- Job: hold a 22 mm gearmotor square to a wheel shaft, so that its miter gear meshes truly, and lead its heat into a metal hub.
- Datum: the point where motor axis and shaft axis cross; distances run along the motor axis.
- Hub: 38 mm cylinder about the shaft, its crest at 19 mm, with a 21.02 mm bore along the motor axis.
- In that bore a 12 × 21 × 5 bearing ends at 16.5 mm. Its outer ring must be backed against 113 N of gear thrust.
- Gearhead face at 24 mm: 12 mm pilot, four M2 threads on a 17 mm circle, at 45° to the shaft.
- Torque to react: 2.6 Nm, 3.5 Nm peak. The ABS housing around may be recessed up to 17.5 mm from the motor axis, square to the shaft; along the shaft its outer side is only 15 mm away. Its 22.5 mm bore for the motor ends in a shoulder at 24 mm.
- A 5 mm wire tunnel runs parallel to the motor, 14.2 mm off its axis, square to the shaft.
- 20 a year.

The gears' alignment should depend on metal alone, so one milled piece of 6061 joins gearhead and hub, and also carries the heat. A spigot of 20.98 mm centres in the hub's bore. It is a ring with an 18 mm bore, so it presses only on the bearing's outer ring at 16.5 mm and takes the gear thrust there. The flange, 24 mm across, hands the thrust on to the housing's shoulder. With its lug it bears on some 75 mm² of ABS, at 113 N / 75 mm² = 1.5 MPa, which is little.

The 5 mm flange fills the space from the hub's crest to the gearhead and has a 12 mm hole for the pilot. Four M2 heads sink 2 mm into it, leaving 3 mm of grip. They overlap the spigot's ring, so 5 mm slots cut through it at the screws.

A round flange can't hold torque, so a 7 mm wide lug reaches out to 16.5 mm on the side away from the wires. At the peak it pushes on the housing with about 3.5 Nm / 13 mm = 270 N. Opposite, a flat 10.6 mm from the axis leaves 1.1 mm to the wire tunnel.

The model, in CadQuery:

```python
"""Motor mount. Centres the gearhead in the gear hub, backs the motor gear's bearing and leads the heat to the hub"""

import math
import cadquery as cq


def sin(degrees):
    return math.sin(math.radians(degrees))


def cos(degrees):
    return math.cos(math.radians(degrees))


def polar(radius, degrees):
    return radius * cos(degrees), radius * sin(degrees)


CLEAR = {2: 2.2, 2.5: 2.7, 3: 3.2}
HEAD_SEAT = {2: 4.2, 2.5: 4.8, 3: 6}
SLIP = 0.02
PINION_BEARING = (12, 21, 5)  # 6801
HUB_D = 38
HUB_R = HUB_D / 2
PINION_SEAT = 11.5
MOTOR_FACE = 24
MOTOR_PILOT = 12
MOTOR_CIRCLE = 8.5
MOUNT_D, MOUNT_FLAT, MOUNT_LUG, MOUNT_CORNER, LUG_ROOT = 24, 10.6, (7, 16.5), 3.1, 1.6  # the motor mount's flange; its lug takes the torque
MOTOR_SEAT = 21
MOUNT_RECESS = 18
MOUNT_SLOT = 5

MOTOR_SCREWS = [polar(MOTOR_CIRCLE, 45 + 90 * k) for k in range(4)]
MOUNT_NOSE = PINION_SEAT + PINION_BEARING[2]


def mount_flange():
    """Seen along the motor; the flat makes way for the wire tunnel."""
    wide, reach = MOUNT_LUG
    thick = MOTOR_FACE - HUB_R
    base = cq.Workplane("XY", origin=(0, 0, HUB_R))
    lug = base.center(0, reach / 2).slot2D(reach, wide, 90).extrude(thick)
    flat = base.center(0, -MOUNT_FLAT - MOUNT_D / 2).rect(MOUNT_D, MOUNT_D).extrude(thick)
    root_y = math.sqrt((MOUNT_D / 2) ** 2 - (wide / 2) ** 2)
    roots = cq.selectors.BoxSelector(
        (-wide / 2 - 0.1, root_y - 0.1, HUB_R), (wide / 2 + 0.1, root_y + 0.1, MOTOR_FACE)
    )
    return (
        base.circle(MOUNT_D / 2).extrude(thick)
        .union(lug)
        .edges("|Z").edges(roots).fillet(LUG_ROOT)
        .cut(flat)
        .edges("|Z").edges("<Y").fillet(MOUNT_CORNER)
    )


nose_plane = cq.Workplane("XY", origin=(0, 0, MOUNT_NOSE))
nose = (
    nose_plane
    .circle((PINION_BEARING[1] - SLIP) / 2)
    .circle(MOUNT_RECESS / 2)
    .extrude(HUB_R - MOUNT_NOSE)
)
for angle in (45, -45):
    nose = nose.cut(
        nose_plane.transformed(rotate=(0, 0, angle))
        .rect(MOUNT_D, MOUNT_SLOT)
        .extrude(HUB_R - MOUNT_NOSE)
    )

pilot = (
    cq.Workplane("XY", origin=(0, 0, HUB_R))
    .circle(MOTOR_PILOT / 2)
    .extrude(MOTOR_FACE - HUB_R)
)

# Clearance holes under counterbores
screw_holes = (
    cq.Workplane("XY", origin=(0, 0, MOTOR_SEAT))
    .pushPoints(MOTOR_SCREWS)
    .circle(CLEAR[2] / 2)
    .extrude(MOTOR_FACE - MOTOR_SEAT)
)
head_seats = (
    cq.Workplane("XY", origin=(0, 0, HUB_R))
    .pushPoints(MOTOR_SCREWS)
    .circle(HEAD_SEAT[2] / 2)
    .extrude(MOTOR_SEAT - HUB_R)
)

result = mount_flange().union(nose).cut(pilot).cut(screw_holes).cut(head_seats)
```
